A light table-top robot tips too easily, so its round base needs at least 65 g of added weight as low as possible, 30,000 times a year. Measured from the base's centre, the weight rests on two bosses at (±36, 0), drilled for 2.2 mm screws, and on two ribs at x ±20 that run from y -25 to 25, all level; a rib ring of 107.6 mm inner diameter surrounds it, and wires pass 3.8 mm above the supports. It must stay put in an 850 mm drop and must not rust in a dry room.

Only 3.8 mm of height is free, so the weight has to be a flat plate. Steel DC01 at 2 mm, 96 x 50 mm, gives 9.5 cm³ x 7.85 = 75 g and leaves 1.8 mm under the wires.

The corners have a 6 mm radius. Their farthest point lies 52.1 mm from the centre, inside the ring's 53.8 mm. The 50 mm width matches the length of the supporting ribs. Two holes of 2.6 mm at ±36 mm clear the screws.

At this volume one compound die blanks the outline and pierces both holes in a single stroke, so the holes stay true to the edge. Tumbling takes off the burr, and 8 µm of zinc keeps off rust.

CAD program (CadQuery, mm):

```python
"""Ballast."""

import cadquery as cq

SMALL_SCREW = dict(d=2.2, length=7, pilot=1.75, clear=2.6, boss=4.6, bore=4.8)
BALLAST_L = 96
BALLAST_W = 50
BALLAST_T = 2
BALLAST_CORNER = 6
BALLAST_SCREW_X = 36

ballast = (
    cq.Workplane("XY")
    .rect(BALLAST_L, BALLAST_W)
    .extrude(BALLAST_T)
    .edges("|Z")
    .fillet(BALLAST_CORNER)
    .faces(">Z")
    .workplane(origin=(0, 0, BALLAST_T))
    .pushPoints([(-BALLAST_SCREW_X, 0), (BALLAST_SCREW_X, 0)])
    .hole(SMALL_SCREW["clear"])
)

result = ballast
```
